This arm carries a turntable with a full rack, 75 N in all, on an axis 183 mm from the one it swings about. Heights count from the top face of the steel post's flange, which is 76 mm across, 6 mm thick and takes four M5 screws on a 30 mm radius at ±57° and ±135° from the arm's line; the turntable's two bearings, 28 mm outside, fill 19 to 45 mm, a toothed belt between both axes runs at 8.5 mm with its idler's lever screwed on (M3) at 108 mm along, 26 mm aside and 17.5 mm up, and a sheet cover closes the underside. Fixed parts begin 8 mm below, or 11 mm beyond 61 mm from the swing axis, save for a rib 9 mm below at one end of the swing, where a motor's cover also begins 55 mm from the turntable's axis and rises 10 mm above the flange; the turntable's disc, 276 mm across, leaves 32 mm above except within 26 mm of its axis, the rack leaves 47 mm past the disc's edge, salt water drips on it, and 500 are made a year.

Belt and pulleys need a dry room and the two axes must stay parallel, so the arm is a hollow box, open below. It is sand cast in A356 over one core, with 4.5 mm walls and 1.5° draft, then painted.

Every precise seat faces down: the rim, the 76 mm flange recess and the 28 mm bearing bore are cut in one set-up, which makes the axes parallel. A 24 mm hole leaves a shoulder above the bearings.

The top lies 28 mm above the flange, 4 mm under the disc. The hub stands beside the disc and rises to 45 mm, its index rib to 45.6 mm, under the rack's 47 mm. The tip, 100 mm across, clears the motor's cover by 55 - 50 = 5 mm. The sheet cover's screw heads hang 9 mm below the flange's face, where the room is 11 mm, and stop 4 mm short of the rib. Near the hub the section is a channel about 86 x 33.5 mm with a modulus near 2,560 mm³. The load gives 75 x 0.139 = 10.4 N m there, or 4 MPa, so casting sets the wall and not strength.

Bosses inside take the M5 screws, the cover's four M3 screws, the idler and a plate that retains the bearings.

CAD program (CadQuery, mm):

```python
"""Swing arm. Heights count from the bench, so the flange's top face lies at z = 113. The swing axis is x = y = 0, and the turntable lies toward +x."""

import math
import cadquery as cq

PITCH = {3: 0.5, 5: 0.8}  # ISO metric coarse
TAP_DRILL = {3: 2.5, 5: 4.2}
THICK = 3.04


def polar(radius, angle, centre=(0, 0)):
    return centre[0] + radius * math.cos(math.radians(angle)), centre[1] + radius * math.sin(math.radians(angle))


def ring(radius, *angles, centre=(0, 0)):
    return [polar(radius, a, centre) for a in angles]


def tan(angle):
    return math.tan(math.radians(angle))


REACH = 183  # swing axis to turntable axis
BELT_PITCH, BELT_BACK, PULLEY_TEETH = 3, 0.85, 30

FLANGE_D = 76
FLANGE_Z = (107, 113)
HUB_SCREWS = ring(30, 57, 135, 225, 303)
J2_BEARING, J2_BEARING_Z = (15, 28, 7), (132, 151)  # 6902
J2_TOP = J2_BEARING_Z[1] + J2_BEARING[2]
RETAINER_SCREWS = ring(19, 60, 180, 300, centre=(REACH, 0))
IDLER_BEARING = (8, 22, 7)
IDLER_LEVER, IDLER_LEVER_Z = 16, 127.5  # turned inward, the lever takes up 2 of slack
IDLER = (92, PULLEY_TEETH * BELT_PITCH / (2 * math.pi) + BELT_BACK + IDLER_BEARING[1] / 2)
LEVER_SCREW, IDLER_SEAT_Z = (IDLER[0] + IDLER_LEVER, IDLER[1]), IDLER_LEVER_Z + THICK
ARM_Z, ARM_TOP, HUB_TOP, HUB_D, TIP_D, ARM_WALL, ARM_DRAFT = 107.5, 141, 158, 88, 100, 4.5, 1.5
TIP_BOSS_D, TIP_BOSS_TOP = 48, 160
COVER_SCREWS = [(80, -37), (130, 39), (REACH, -39), (REACH + 40, 12)]  # at the end of the swing their heads stop short of the fixed rib below


def boss(d, z0, z1, places=((0, 0),)):
    """Round bosses, d across at z0, which narrow toward z1 by their draft."""
    high = abs(z1 - z0)
    cone = cq.Solid.makeCone(
        d / 2, d / 2 - high * tan(ARM_DRAFT), high, cq.Vector(0, 0, 0), cq.Vector(0, 0, 1 if z1 > z0 else -1)
    )
    return (
        cq.Workplane("XY", origin=(0, 0, z0))
        .pushPoints(list(places))
        .eachpoint(lambda loc: cone.moved(loc), True, True)
    )


def tapped(places, z, size, thread):
    """Tapped holes with their points and threads, drilled three pitches deeper than the thread."""
    r, mouth, depth = TAP_DRILL[size] / 2, size / 2, thread + 3 * PITCH[size]
    tool = (
        cq.Workplane("XZ")
        .polyline([(0, 0), (mouth, 0), (mouth, thread), (r, thread), (r, depth), (0, depth + r / tan(59))])
        .close()
        .revolve(360, (0, 0), (0, 1))
        .val()
    )
    return (
        cq.Workplane("XY", origin=(0, 0, z))
        .pushPoints(places)
        .eachpoint(lambda loc: tool.moved(loc), True, True)
    )


def arm_body(inset):
    hub, tip = HUB_D / 2 - 1.5 - inset, TIP_D / 2 - inset
    side = 90 + math.degrees(math.asin((tip - hub) / REACH))
    return (
        cq.Workplane("XY", origin=(0, 0, ARM_Z))
        .moveTo(*polar(hub, side))
        .threePointArc((-hub, 0), polar(hub, -side))
        .lineTo(*polar(tip, -side, (REACH, 0)))
        .threePointArc((REACH + tip, 0), polar(tip, side, (REACH, 0)))
        .close()
        .extrude(ARM_TOP - inset - ARM_Z, taper=ARM_DRAFT)
        .faces(">Z").edges().fillet(7 - inset / 1.5)
        .union(boss(HUB_D - 2 * inset, ARM_Z, HUB_TOP - inset))
        .faces(">Z").edges().fillet(3 if inset else 1)
    )


tip = [(REACH, 0)]
inside = (
    boss(15, HUB_TOP - 2, FLANGE_Z[1], HUB_SCREWS)
    .union(boss(12, HUB_TOP - 2, ARM_Z, [(x * 1.3, y * 1.3) for x, y in HUB_SCREWS]))
    .union(boss(12, ARM_TOP - 2, IDLER_SEAT_Z, [LEVER_SCREW]))
    .union(boss(TIP_BOSS_D, ARM_TOP - 2, J2_BEARING_Z[0], tip))
)
for x, y in COVER_SCREWS:
    angle = math.atan2(y, max(x - REACH, 0))
    plane = cq.Plane((x, y, ARM_TOP - 2), (math.cos(angle), math.sin(angle), 0), (0, 0, -1))
    inside = inside.union(
        cq.Workplane(plane).center(8, 0).slot2D(16 + 14, 14).extrude(ARM_TOP - 2 - ARM_Z, taper=ARM_DRAFT)
    )
inside = inside.intersect(arm_body(ARM_WALL / 2))

index_rib = (
    cq.Workplane("XY", origin=(11, 0, HUB_TOP - 0.4))
    .placeSketch(cq.Sketch().rect(50, 2.4).vertices().fillet(1))
    .extrude(1, taper=25)
)
flange_pocket = cq.Workplane("XY", origin=(0, 0, ARM_Z)).circle(FLANGE_D / 2).extrude(FLANGE_Z[1] - ARM_Z)
bearing_r = J2_BEARING[1] / 2
bearing_bore = (
    cq.Workplane("XZ", origin=(REACH, 0, 0))
    .polyline([
        (0, J2_BEARING_Z[0]),
        (bearing_r + 0.5, J2_BEARING_Z[0]),
        (bearing_r, J2_BEARING_Z[0] + 0.5),
        (bearing_r, J2_TOP),
        (12, J2_TOP),
        (12, TIP_BOSS_TOP),
        (0, TIP_BOSS_TOP),
    ])
    .close()
    .revolve(360, (0, 0), (0, 1))
)

arm = (
    arm_body(0)
    .cut(arm_body(ARM_WALL))
    .union(inside)
    .union(boss(TIP_BOSS_D - 2, ARM_TOP - 1, TIP_BOSS_TOP, tip))
    .union(index_rib)
    .cut(flange_pocket)
    .cut(bearing_bore)
    .cut(tapped(HUB_SCREWS, FLANGE_Z[1], 5, 12))
    .cut(tapped(COVER_SCREWS, ARM_Z, 3, 8))
    .cut(tapped([LEVER_SCREW], IDLER_SEAT_Z, 3, 6))
    .cut(tapped(RETAINER_SCREWS, J2_BEARING_Z[0], 3, 8))
)

result = arm
```
